- Drives the toggle lever of a hand-operated switch: it stands on a swinging arm and pushes either prong of the lever's fork.
- Arm: 3 mm steel plate. The stud is fixed in it for good and points away from the box's wall, which is only 0.2 mm behind the plate.
- Fork: 49 mm between prongs, which are 3 mm thick and centred 88 mm from the lever's pivot. Past dead centre the lever must fly 25° ahead without meeting the stud again.
- Contact: the prong slides along the stud and can lie up to 20 mm from the arm's face, when the switch blades stick.
- Worst load, sideways at that point: 150 N on the handle at 104.5 mm, acting on the stud through 42.7 mm, gives 370 N.
- Greased, indoor.
- 3,000 needed a year.

A plain pin with a riveted tail is enough, so I cold head it from C10C, which is soft enough to set, and zinc plate it.

The diameter is a balance. The trailing prong's far edge is 89.5 mm from the pivot, and the fork's gap narrows across the stud as it turns, so the lever's free flight needs 89.5 × sin 25° + 24.5 × (1 − cos 25°) = 40.1 mm. A 10 mm stud leaves only 39 mm in the fork: if the handle pauses at dead centre, the prong strikes it about 1 mm before the lever reaches its stop. So the stud is 8 mm in diameter, which leaves 41 mm. The price is more bending, at worst 370 × 20 / (π × 8³ / 32) = 147 MPa where 10 mm has 75 MPa. That is about half the yield strength of cold-worked C10C, some 300 MPa.

It stands 24 mm from the arm, 4 mm past the furthest place where a prong can touch.

The tail is 6 mm in diameter, so the body forms a shoulder that sits square on the plate. The load tips the stud about that shoulder's edge and pulls the tail with 370 × 20 / 4 = 1,850 N, or 65 MPa. The tail's end is set into a 90° countersink, 9 mm across, and finishes flush, because a raised head would rub on the wall.

The model, in OpenSCAD:

```openscad
// Stud.

$fn = 96;

PLATE = 3;  // thickness of the arm that the tail is set in
STUD_D = 8;
STUD_L = 24;
STUD_TAIL = 6;
SINK = 0.25;

// A pin on its shoulder at z = 0. Its tail is set flush in plate.
module riveted(d, length, tail, grip) {
    rotate_extrude()
        polygon([
            [0, -grip],
            [tail * (0.5 + SINK), -grip],
            [tail / 2, tail * SINK - grip],
            [tail / 2, 0],
            [d / 2, 0],
            [d / 2, length],
            [0, length]
        ]);
}

riveted(STUD_D, STUD_L, STUD_TAIL, PLATE);
```
